Each drive wheel of a guided vehicle sits on an arm that swings to follow the floor. This part is the arm's hinge.

- The arm is 40 mm thick. A plastic bush with a 12 mm bore sits in each face, reaching 11 mm in, with a 1 mm flange outside.
- Two fixed steel lugs, each 5 mm thick with a reamed 12 mm hole, stand either side. Their outer faces are 52.6 mm apart.
- A frame tube lies 25 mm above the axis.
- The arm swings 4 degrees each way. Each lug presses on the part with up to 500 N, because the wheel stands beside the arm.
- It must come out with hand tools when the drive is serviced.
- Floor dust, no lubrication. Four a year.

A plain headed pin with a clip comes out fastest, so that is the form: a head 18 mm across and 3 mm thick at one end, and a groove for a 9 mm E-clip at the other.

The shank is 11.96 mm, which slides into the reamed lugs and runs in the bushes. From a lug's middle to a bush's middle is 8.8 mm, so bending is 500 x 8.8 = 4.4 N m, or 26 MPa. C45 leaves ample reserve for knocks.

The groove begins 53.2 mm from the head. That leaves 0.6 mm of end play over the lugs, enough for weld tolerance. It lies outside the lugs, where the pin carries no bending. Chamfers of 0.5 mm lead the pin through the bushes. It is turned from bar in one clamping, parted off and blackened.

The model, in OpenSCAD:

```openscad
// Pivot pin.

$fn = 96;

ARM_T = 40;
PIVOT_D = 12;
LUG_T = 5;
LUG_GAP = 1.3;
PIN_GRIP = ARM_T + 2 * (LUG_GAP + LUG_T) + 0.6;
LEAD_IN = 0.5;  // chamfer of shaft ends and bores
eps = 0.01;

module sleeve(outer, bore, length) {
    difference() {
        cylinder(d = outer, h = length);
        translate([0, 0, -eps])
            cylinder(d = bore, h = length + 2 * eps);
    }
}

// The outline (radius, z) of a shaft, with a lead-in at both ends.
function stepped(start, steps, lead = LEAD_IN) =
    let (
        line = [
            for (i = [0 : len(steps) - 1])
                let (r = steps[i][0] / 2, begin = i == 0 ? start : steps[i - 1][1])
                    each [[r, begin], [r, steps[i][1]]]
        ],
        last = len(line) - 1,
        first_pt = line[0],
        last_pt = line[last]
    )
    [
        first_pt - [lead, 0],
        first_pt + [0, lead],
        for (i = [1 : last - 1]) line[i],
        last_pt - [0, lead],
        last_pt - [lead, 0]
    ];

module shaft(outline) {
    rotate_extrude()
        polygon([
            [0, outline[0][1]],
            each outline,
            [0, outline[len(outline) - 1][1]]
        ]);
}

PIN_HEAD = 3;
PIN_STEPS = [[18, 0], [PIVOT_D - 0.04, PIN_GRIP + 4]];  // [diameter, end]
CLIP_GROOVE = [9, 1.15];  // DIN 6799

module pivot_pin() {
    difference() {
        shaft(stepped(-PIN_HEAD, PIN_STEPS));
        translate([0, 0, PIN_GRIP])
            sleeve(2 * PIVOT_D, CLIP_GROOVE[0], CLIP_GROOVE[1]);
    }
}

pivot_pin();
```
